A small gear motor locks the lid of a laboratory centrifuge. This part turns half a revolution of its shaft into a 14 mm stroke of a link, which swings the lid's hooks.

Distances run forward from the front face of the wall that carries the motor. The shaft is an 8 mm hexagon that ends at 14 mm. The link is a zinc-plated steel bar, 4 mm thick, with a 28 mm bore; it lies between 5.1 and 9.1 mm and must not slide off forward. The base plate is 29 mm below the shaft's axis.

The motor gives 1 N·m at 15 rpm. Once locked, a pull on the lid must not turn the part back, even without current. After a power cut, staff push an 8 mm hexagon key in from the front, on the shaft's axis, and turn the lock open by hand.

Nobody will grease it in service. Yearly need: 1,000.

A stroke of 14 mm in half a turn asks for a round journal set 7 mm off the shaft's axis. At the end of the half turn the shaft, the journal's centre and the link lie in one line, so a pull along the link has no lever to turn it back. At mid-stroke the motor gives the link 1/0.007 = 143 N.

I turn it from brass C360, which runs on the steel link without grease and is easy to broach. The journal is 27.8 mm across for the 28 mm bore, and still leaves at least 2.6 mm of wall beside the offset hexagon. A 34 mm flange in front keeps the link on. At its lowest it passes 5 mm above the base plate.

The hexagon hole, 8.06 mm across flats, goes right through the 19.5 mm length. The shaft fills 13.5 mm of it and leaves 6 mm for the key. An M3 set screw enters where the flange is thinnest, 6 mm from edge to hexagon, and holds the part on the shaft.

The part in OpenSCAD (millimetres):

```openscad
// Eccentric. The gear motor's hexagon enters one end of the hole, an 8 mm emergency key the other.
// z = 0 is the rear face, 0.5 mm in front of the wall; forward is -z. The shaft's axis is x = y = 0.

$fn = 96;

THROW = 7;
JOURNAL = 28;
JOURNAL_L = 9;

r = JOURNAL / 2 - 0.1;
eps = 0.01;

module disc() {
    difference() {
        translate([THROW, 0, 0])
            rotate_extrude()
                polygon([
                    [0, 0], [0, -19.5], [17, -19.5], [17, -JOURNAL_L],
                    [r, -JOURNAL_L], [r, -0.5], [r - 0.5, 0]
                ]);

        // hexagon, 8.06 across flats
        translate([0, 0, -20])
            linear_extrude(20 + eps)
                rotate(30)
                    circle(r = 4.03 / cos(30), $fn = 6);

        // cross hole from the rim into the hexagon
        translate([-7, 0, -11.5])
            rotate([0, 90, 0])
                cylinder(d = 3, h = 2 * 4, center = true);
    }
}

disc();
```
